One of these at each end of a row of three button cells connects a toy remote's battery to its circuit board, for pulses of up to 50 mA; the maker needs 400,000 a year. Measured down from the board's underside and out from the row's middle, the cells' axis is 7.3 mm down and the row ends 8.1 mm out, or 7.5 mm with the shortest cells sold; the 1 mm board has a round-ended slot 6.1 x 0.6 mm centred 8.37 mm out, and the shell backs the contact 8.66 mm out, at 1.0 to 1.4 mm down. Below that there is room 7.2 mm wide to 10.3 mm out, and the cells are pushed in from below. The shell goes on after soldering, so the unloaded contact must pass through its window, 7.2 mm wide and 6.66 to 8.66 mm out.

The contact is a plain strip, 0.12 mm thick and 6.6 mm wide, stamped and bent in one die from 301 spring steel and nickel plated for the solder. Its tail narrows to 5.8 mm, so two shoulders stop it against the board while 0.9 mm stands out on top for soldering.

The shell backs the strip just above its first bend. Below that bend a 6 mm leg leans 5 degrees toward the cells and touches them near their axis. The last 2.2 mm turn away again, so that cells pushed in from below slide past the end.

The strip is shown as it sits. Before fitting, the leg is bent 9.5 degrees further, which is 1 mm of spring. The unloaded contact then lies 7.09 to 8.64 mm out, and passes through the shell's window. The cells press on it about 5.8 mm below the shell's edge, so its stiffness is at most 3 x 190,000 x 0.00095/5.8³ = 2.8 N/mm, and the strip above that edge gives too, so full-height cells get about 2.3 N and the shortest, with 0.4 mm left, about 0.9 N. The bend sees about 840 MPa, so the strip must be hard rolled.

The part in FreeCAD (millimetres):

```python
"""Battery contact.

The origin is the middle of the tail's top end, 1.9 mm above the board's underside and 8.58 mm out from the row's middle; y runs toward the cells and z up.
"""

import math
import FreeCAD as App
import Part
from FreeCAD import Vector

BOARD_T = 1
REMOTE_BOARD_Z = 1.6
CONTACT_T, CONTACT_W, CONTACT_TAIL, CONTACT_R = 0.12, 6.6, 5.8, 0.75
CONTACT_LEAN, CONTACT_BACK, CONTACT_LEGS = 5, 50, (3.4, 6, 2.2)  # as it sits


def toward(start, distance, angle):
    return (start[0] + distance * math.cos(math.radians(angle)), start[1] + distance * math.sin(math.radians(angle)))


REMOTE_BOARD_TOP = REMOTE_BOARD_Z + BOARD_T


def contact_line():
    """The strip's middle line as y and z, from its tail in the board: straight, leaning on the cells, and back again as a lead-in."""
    points = [(0, 0), (0, -CONTACT_LEGS[0])]
    points.append(toward(points[-1], CONTACT_LEGS[1], CONTACT_LEAN - 90))
    points.append(toward(points[-1], CONTACT_LEGS[2], CONTACT_LEAN - CONTACT_BACK - 90))
    return points


CONTACT_TOP = REMOTE_BOARD_TOP + 0.9
CONTACT_SHOULDER = CONTACT_TOP - REMOTE_BOARD_Z


def contact_side(offset):
    """The points of one face of the strip, offset from its middle line toward the cells; each bend has three."""
    tail, lower, upper, tip = contact_line()
    radius = CONTACT_R + CONTACT_T / 2
    lean, back = CONTACT_LEAN / 2, CONTACT_BACK / 2
    center_1 = toward(lower, radius / math.cos(math.radians(lean)), lean)
    center_2 = toward(upper, radius / math.cos(math.radians(back)), CONTACT_LEAN - back + 180)
    points = [toward(tail, offset, 0)]
    points += [toward(center_1, radius - offset, 180 + a) for a in (0, lean, CONTACT_LEAN)]
    points += [toward(center_2, radius + offset, CONTACT_LEAN - a) for a in (0, back, CONTACT_BACK)]
    points.append(toward(tip, offset, CONTACT_LEAN - CONTACT_BACK))
    return [Vector(-CONTACT_W / 2, y, z) for y, z in points]


front = contact_side(CONTACT_T / 2)
rear = contact_side(-CONTACT_T / 2)[::-1]
edges = []
for p, following in ((front, rear), (rear, front)):
    edges += [
        Part.LineSegment(p[0], p[1]).toShape(),
        Part.Arc(p[1], p[2], p[3]).toShape(),
        Part.LineSegment(p[3], p[4]).toShape(),
        Part.Arc(p[4], p[5], p[6]).toShape(),
        Part.LineSegment(p[6], p[7]).toShape(),
        Part.LineSegment(p[7], following[0]).toShape(),
    ]

profile = Part.Face(Part.Wire(edges))
contact = profile.extrude(Vector(CONTACT_W, 0, 0))
for side in (1, -1):
    x = side * (CONTACT_TAIL + CONTACT_W) / 2
    contact = contact.cut(
        Part.makeBox(CONTACT_W, 2, 2 * CONTACT_SHOULDER, Vector(x - CONTACT_W / 2, -1, -CONTACT_SHOULDER))
    )

result = contact
Part.show(result)
```
